- Lies inside a plastic spray tank, clamps the tank's floor to the shelf below, and carries the outlet and the drain.
- Datum: the centre of the tank's floor; x across, y to the rear.
- Six M6 studs hang from the plate through floor and shelf, at x = 0 and ±58, y = ±30. A sleeve, 18 mm across and 4 high, stands round each between plate and floor.
- One rubber ring, 8 mm wide, seals outside all the sleeves, under the plate's rim.
- Two stainless G1/4 sockets, 18 mm across, hang from the plate at x = ±36, y = 14.
- The only way in is the filler, 180 mm clear. The plate goes in level, with ring and sleeves held under it.
- It lies in pesticide for years. The full tank weighs 300 N.
- 100 a year.

The filler decides this outline. The sleeves and the ring outside them need a plate of about 156 × 100 mm. With square corners that measures 185 mm across its diagonal and won't pass a 180 mm filler lying level. Corners of R24 bring it down to 168. They still leave the ring's full 8 mm outside the corner sleeves.

It lies in pesticide, and studs and sockets are welded to it, so I use 304 stainless steel and passivate it after welding. At 4 mm it is thick enough to take the welds and to press the ring between studs about 60 mm apart.

Only two holes go through it, the 10 mm bores over the sockets. The studs are welded to the underside instead of passing through, so there are no screw holes to seal inside the tank. Laser cutting gives the outline and both bores in one go.

The model, in CadQuery:

```python
"""Sump plate. z = 0 is its underside, which stands on the sleeves, 4 above the inside of the tank's floor."""

import cadquery as cq

SUMP_W, SUMP_L, SUMP_R, SUMP_T = 156, 100, 24, 4  # holds the tank's floor on the seat, and is drawn down onto sleeves
PORT_BORE = 10
PORTS = [(-36, 14), (36, 14)]

plate = (
    cq.Workplane("XY")
    .box(SUMP_W, SUMP_L, SUMP_T, centered=(True, True, False))
    .edges("|Z")
    .fillet(SUMP_R)
)
ports = cq.Workplane("XY").pushPoints(PORTS).circle(PORT_BORE / 2).extrude(SUMP_T)

result = plate.cut(ports)
```
